The lower end of a pole-top fuse carrier hangs in this bracket, swings open by 150° and is lifted in and out with a long stick, arriving up to 5 mm off centre. From the pivot axis, the carrier has 11 mm journals reaching 30.5 mm to each side, where they widen into 14 mm collars, a 46 mm wide body, and a 12 mm blade standing 53.5 mm high behind the pivot. An 18 mm boss and washer at the blade's rear swing up with it. Recoil must not lift it out; it has 9.5 mm radius lobes behind the pivot for this. Its cheeks, 18.5 to 23 mm out, have front faces that can land on a stop. The bracket bolts with M10, 69.5 mm behind the pivot, under a steel flat 31.4 mm wide at 48 mm height. The same bolt holds a 1.5 mm copper strip and, below it, a 5 mm steel bar against the bracket's underside, both 30 mm wide there. Four M4 screws, 32 and 43 mm behind and 17.5 mm to each side, hold the strip's forked end and the contacts from below at 38.5 mm height. A spring loads the carrier downward with 96 N. Outdoor use; 30,000 a year.

Slots, stops and screw seats in one rust-free piece call for investment casting, in aluminium bronze CuAl10. Only the steel flat's seat, the bolt hole and the threads are machined.

The walls are 48 mm apart, 1 mm clear of the carrier's body on each side, and 6 mm thick for the blow at the stop, which leaves 0.5 mm to each collar. Their horns splay to 58 mm at the top, which takes in the 5 mm error. Each journal drops in, then moves 2.4 mm forward into an 11.6 mm seat, under a nose that overlaps it by 2 mm. A shoulder 10 mm behind the pivot faces the lobes with 0.5 mm of play, so recoil can't move the journals back out from under the noses. Pads inside the walls catch the cheeks at 150°.

The 9.5 mm deck has a 22 mm window for the blade and its 18 mm boss and washer. Two ribs, 32 mm apart, straddle the steel flat and stop the hinge from turning on its single bolt.

The model, in CadQuery:

```python
"""Hinge."""

from math import atan2, cos, degrees, hypot, radians, sin
import cadquery as cq


def polar(length, angle, start=(0, 0)):
    return (start[0] + length * cos(radians(angle)), start[1] + length * sin(radians(angle)))


def walk(start, *legs):
    """The corners of a path whose legs are (length, angle)."""
    points = [start]
    for length, angle in legs:
        points.append(polar(length, angle, points[-1]))
    return points


PIVOT_X, PIVOT_Z = 127, 23
BOLT_X = 57.5  # the M10 bolt, from the same datum as PIVOT_X
SWING = 150
BOLT_HOLE = 11
SCREW_D = 4
SCREW_PITCH = 0.7
SCREW_TAPPED = 6.3
SCREW_DRILLED = 7.4
HINGE_TOP, HINGE_DECK, HINGE_WALL = 48, 9.5, 6
HINGE_REAR, HINGE_FLARE, HINGE_FRONT = -77.5, -56, 15
HINGE_REAR_Y, HINGE_Y, FLARE_R = 22, 30, 15
HINGE_SLOPE = [(-52, 27), (-2, -PIVOT_Z)]
HORN_TOP, HORN_ROOT, HORN_SPLAY, HORN_T = 35, 17, 5, 3.5  # the horns splay to lead the carrier in
HINGE_HORN = [(HINGE_FRONT, HORN_TOP), (12.5, HORN_TOP), (9.5, 27), (8.5, 16.5), (3.5, 11.5), (3.5, 0)]
SEAT_D, THROAT, SLOT_TOP = 11.6, (-2.4, 2), -14
WINDOW_REAR, WINDOW_W, WINDOW_R = -50.5, 22, 5
BOLT_BOSS_D = 25  # under the steel flat
RIB_GAP, RIB_W, RIB_L, RIB_H = 32, 3, 20, 1.5  # key the hinge on the steel flat
SHOULDER = [(-10, 2), (-10, -6)]  # keeps the journals under the horns' noses on recoil
RIM_W, RIM_H, CAST_R, BLEND_R, HEEL_R = 7, 1, 1, 3, 8
DECK_Z = HINGE_TOP - HINGE_DECK
HINGE_BACK = [(HINGE_REAR, HINGE_TOP), (HINGE_REAR, DECK_Z), *HINGE_SLOPE]
CHEEK_Y = 23
CHEEK_T = 4.5
CAM_RISE = 10
HUB_R = 7
CHEEK = [(-12, CAM_RISE), (-12, 27), (3, 34), (6, 37), (15.5, 31), (HUB_R, 12), (HUB_R, 0)]
CONTACT_Y = 17.5
SCREWS_X = (-32, -43)
SCREWS = [(x, y) for y in (-CONTACT_Y, CONTACT_Y) for x in SCREWS_X]
PIVOT_AHEAD = PIVOT_X - BOLT_X


def both_sides(half):
    return half + [(x, -y) for x, y in half[::-1]]


def near(body, points):
    """The edges across a side view at the given corners."""
    return body.newObject(
        [body.edges(cq.selectors.NearestToPointSelector((x, 0, z))).val() for x, z in points]
    )


def across(points, width, y=0):
    """A side view in XZ, extruded evenly about y."""
    return cq.Workplane("XZ", origin=(0, y, 0)).polyline(points).close().extrude(width / 2, both=True)


def hinge_plan(inset, top, radius, front=HINGE_FRONT):
    """The flared block of the hinge, or the room inside it."""
    half = [(HINGE_REAR, HINGE_REAR_Y - inset), (HINGE_FLARE, HINGE_Y - inset), (front, HINGE_Y - inset)]
    flare = cq.selectors.BoxSelector(
        (HINGE_FLARE - 1, -HINGE_Y - 1, -PIVOT_Z - 1), (HINGE_FLARE + 1, HINGE_Y + 1, top + 1)
    )
    return (
        cq.Workplane("XY", origin=(0, 0, -PIVOT_Z))
        .polyline(both_sides(half))
        .close()
        .extrude(top + PIVOT_Z)
        .edges(flare)
        .fillet(FLARE_R - inset)
        .faces(">Z")
        .edges("not |Y")
        .fillet(radius)
    )


def splay(root, top, length):
    """A wedge between the horns, ahead of the pivot, by its half widths."""
    return (
        cq.Workplane("YZ")
        .polyline([(-root, HORN_ROOT), (root, HORN_ROOT), (top, HORN_TOP), (-top, HORN_TOP)])
        .close()
        .extrude(length)
    )


(knee, heel), toe, bolt = HINGE_SLOPE, (HINGE_FRONT, -PIVOT_Z), (-PIVOT_AHEAD, 0, HINGE_TOP)
inner, lug = HINGE_Y - HINGE_WALL, CHEEK_Y - CHEEK_T

side = across(
    [(SLOT_TOP, HINGE_TOP), *HINGE_BACK, toe, *HINGE_HORN, (THROAT[0] - SEAT_D / 2, THROAT[1])], 3 * HINGE_Y
)
side = near(side, [knee, heel, toe]).fillet(HEEL_R)
side = near(side, HINGE_HORN[2:5]).fillet(BLEND_R)
side = near(side, HINGE_HORN[:2]).fillet(CAST_R)
seat = (
    cq.Workplane("XZ")
    .center(THROAT[0] / 2, THROAT[1] / 2)
    .slot2D(hypot(*THROAT) + SEAT_D, SEAT_D, degrees(atan2(THROAT[1], THROAT[0])))
    .extrude(2 * HINGE_Y, both=True)
)
side = side.cut(seat)

rim = [knee, heel, (heel[0] + RIM_W, heel[1]), (knee[0], knee[1] + RIM_W)]

# the carrier's cheeks land here when it hangs open
face = SHOULDER + [walk((0, 0), (x, -SWING), (z, 90 - SWING))[-1] for x, z in (CHEEK[5], CHEEK[4])]
stop = [*face, (HINGE_REAR, face[-1][1]), (HINGE_REAR, face[0][1])]

hinge = (
    hinge_plan(0, HINGE_TOP, 2 * CAST_R)
    .union(splay(HINGE_Y, inner + HORN_SPLAY + HORN_T, HINGE_FRONT))
    .cut(hinge_plan(HINGE_WALL, DECK_Z, CAST_R))
    .cut(splay(inner, inner + HORN_SPLAY, HINGE_FRONT))
    .intersect(side)
)
for s in (-1, 1):
    hinge = hinge.union(across(rim, 2 * RIM_H, s * HINGE_Y).intersect(side))
    hinge = hinge.union(across(stop, HINGE_Y - lug, s * (HINGE_Y + lug) / 2).intersect(side))

deck = cq.Workplane("XY", origin=(0, 0, DECK_Z))
window = deck.rect(-2 * WINDOW_REAR, WINDOW_W).extrude(HINGE_DECK).edges("|Z").fillet(WINDOW_R)
boss = cq.Workplane("XY", origin=bolt).circle(BOLT_BOSS_D / 2).extrude(-HINGE_DECK)
ribs = (
    cq.Workplane("XY", origin=(HINGE_REAR + RIB_L / 2, 0, HINGE_TOP))
    .rarray(1, RIB_GAP + RIB_W, 1, 2)
    .rect(RIB_L, RIB_W)
    .extrude(RIB_H)
)
hinge = hinge.cut(window).union(boss).union(ribs)

bolt_hole = cq.Workplane("XY", origin=bolt).circle(BOLT_HOLE / 2).extrude(2 * HINGE_DECK, both=True)
tapped = deck.pushPoints(SCREWS).circle(SCREW_D / 2).extrude(SCREW_TAPPED)
drilled = deck.pushPoints(SCREWS).circle((SCREW_D - SCREW_PITCH) / 2).extrude(SCREW_DRILLED)
hinge = hinge.cut(bolt_hole).cut(tapped).cut(drilled)

result = hinge
```
